The fixed end of a piezo bender has a brass core, 0.03 mm thick, that runs out behind the ceramic so that a wire can reach it. The core needs backing on both sides, by one of these pieces each.

- Datum: rear end of the ceramic, on the centreline; y to the rear.
- The ceramic is 0.1 mm thick and 1.6 mm tall. A clamping cheek lies flush over ceramic and piece up to y = 0.4 mm.
- From y = 0.4 to 0.5 mm a frame plate stands across. Its opening is 0.43 mm wide and 1.1 mm tall, and the backed core is glued in it.
- Behind that plate, a 0.07 mm wire is soldered to the core's side face.
- Up to 210 V between core and ceramic faces.
- Room to y = 1.6 mm; 20 pieces a year.

Bare shim 0.03 mm thick would crumple under a soldering tip, so the piece backs it to its very end, at y = 1.35 mm.

The outline has two heights. Up to y = 0.4 it is 1.6 mm tall, level with the ceramic, so the cheek has one continuous surface to grip. Then it drops to 0.9 mm and passes through the frame plate with 0.1 mm to spare above and below. Core and two pieces together are 0.23 mm thick, which leaves 0.1 mm on each side for glue.

A 0.45 mm hole at y = 0.9 opens the core's face to the wire, clear of the frame plate. Both pieces have it, so they are identical.

Phenolic laminate, 0.1 mm thick, matches the ceramic and insulates the core. The laser cuts outline and hole together.

The part in CadQuery (millimetres):

```python
"""Root piece. It backs the core to its end.

The brief's y runs along x here, and its datum, the rear end of the ceramic, is at x = 7.4 (TANG_END).
"""

import cadquery as cq

WEB_H = 1.6
FRAME_REAR = 7.8
PZT_T = 0.1
TANG_END = 7.4  # the plates run on so far into the clamp
TAIL_H, TAIL_END = 0.9, 8.75
CORE_LEAD_Y = 8.3
CORE_LEAD_HOLE = 0.45


def mirrored(*upper):
    """A closed outline from its upper half, which runs from left to right."""
    return [(u, -v) for u, v in upper] + list(reversed(upper))


ROOT_EDGE = [(FRAME_REAR, WEB_H / 2), (FRAME_REAR, TAIL_H / 2), (TAIL_END, TAIL_H / 2)]
outline = mirrored((TANG_END, WEB_H / 2), *ROOT_EDGE)
thickness = PZT_T

result = (
    cq.Workplane("XY")
    .polyline(outline)
    .close()
    .moveTo(CORE_LEAD_Y, 0)
    .circle(CORE_LEAD_HOLE / 2)
    .extrude(thickness)
)
```
